An underwater vehicle hangs from the crane by one steel eye, and this piece ties that eye to the hull under a proof load of 8 kN straight up. The eye's foot is a plate 19.6 mm thick and 171 mm long, with three 8.2 mm holes 55 mm apart, 29 mm above the hull's flat; the first is 42 mm from the foot's aft end, and the foot reaches 19 mm below them. As the instruments change, the centre of mass shifts, so the eye must be movable along the hull. The hull's wall allows M5 threads only 9.8 mm deep, on the centre line of a flat about 41 mm wide; 416 mm of length are free between a hull clamp and the next fitting forward. A line must also pass crosswise through the piece, in a 5.5 mm hole. Sea water and deck handling apply. Build rate: ten a year.

Short threads in the hull decide the length: many small screws must share the pull. I use 414 mm of the length, with twelve M5 screws at 34 mm. If only the five nearest the eye work, each takes 1,600 N, or 113 MPa.

The section is a channel milled from 6061-T6 flat bar, 40 x 43, with a 20 mm slot for the eye and a 10 mm floor. The cheeks pull on the floor 15 mm either side of the screws; over 120 mm of floor between counterbores that bends it with 4,000 x 15 / 2,000 = 30 MPa.

Seven cross holes at 55 mm let the eye move in steps of one hole. They are 8.2 mm through one cheek and tapped M8 in the other, so no nuts are needed. Above each hole 10 mm of cheek remains. The bolts are only set snug, or they would squeeze the cheeks together. Threadlocker keeps them from working loose, and is renewed whenever the eye is moved.

The line's hole is 400 mm from the aft end. At 14 mm the eye's foot would shut it when the eye is in its aftmost place. In its foremost place the foot ends at 4 x 55 + 171 = 391 mm, 6 mm short of the hole's edge, so the line always passes.

The model, in FreeCAD:

```python
"""Lift rail."""

import FreeCAD as App
import Part
from FreeCAD import Vector

STARBOARD = Vector(0, -1, 0)
CLEAR = {2.5: 2.9, 3: 3.4, 4: 4.5, 5: 5.5, 6: 6.6, 8: 9}  # ISO 273 medium
COUNTERBORE = {4: 8, 5: 10, 6: 11}
RAIL_W, RAIL_H, RAIL_SLOT, RAIL_FLOOR = 40, 43, 20, 10
LIFT_RAIL_L = 414
LIFT_HOLE_X = 42
LIFT_HOLE_PITCH = 55
LIFT_HOLES = 7
LIFT_HOLE_Z = 29
LINE_HOLE_X = 400  # forward of the eye's foot in all its places
LIFT_RAIL_SCREWS = tuple(range(30, LIFT_RAIL_L, 34))


def facing(point, way):
    """A place whose z points out of a hole, toward the screw's head."""
    return App.Placement(Vector(*point), App.Rotation(Vector(0, 0, 1), way))


LIFT_HOLE_PLACES = [facing((LIFT_HOLE_X + k * LIFT_HOLE_PITCH, -RAIL_W / 2, LIFT_HOLE_Z), STARBOARD) for k in range(LIFT_HOLES)]


def rail_screws(xs, seat=RAIL_FLOOR - 5):
    return [App.Placement(Vector(x, 0, seat), App.Rotation()) for x in xs]


def holes(shape, places, d, depth, above=0):
    drill = Part.makeCylinder(d / 2, depth + above, Vector(0, 0, -depth))
    return shape.cut([drill.transformed(place.toMatrix()) for place in places])


def screw_holes(shape, places, size, depth, above):
    """Clearance holes under counterbores, whose floors are the places."""
    shape = holes(shape, places, CLEAR[size], depth)
    return holes(shape, places, COUNTERBORE[size], 0, above)


def block(x, y, z):
    return Part.makeBox(x[1] - x[0], y[1] - y[0], z[1] - z[0], Vector(x[0], y[0], z[0]))


def across(width):
    return -width / 2, width / 2


def channel(length, screws):
    body = block((0, length), across(RAIL_W), (0, RAIL_H))
    body = body.cut(block((0, length), across(RAIL_SLOT), (RAIL_FLOOR, RAIL_H)))
    return screw_holes(body, rail_screws(screws), 5, RAIL_FLOOR, RAIL_FLOOR)


rail = channel(LIFT_RAIL_L, LIFT_RAIL_SCREWS)
rail = holes(rail, LIFT_HOLE_PLACES, 8.2, RAIL_W / 2)
rail = holes(rail, LIFT_HOLE_PLACES, 8, RAIL_W)
rail = holes(rail, [facing((LINE_HOLE_X, -RAIL_W / 2, LIFT_HOLE_Z), STARBOARD)], 5.5, RAIL_W)

result = rail.removeSplitter()
Part.show(result)
```
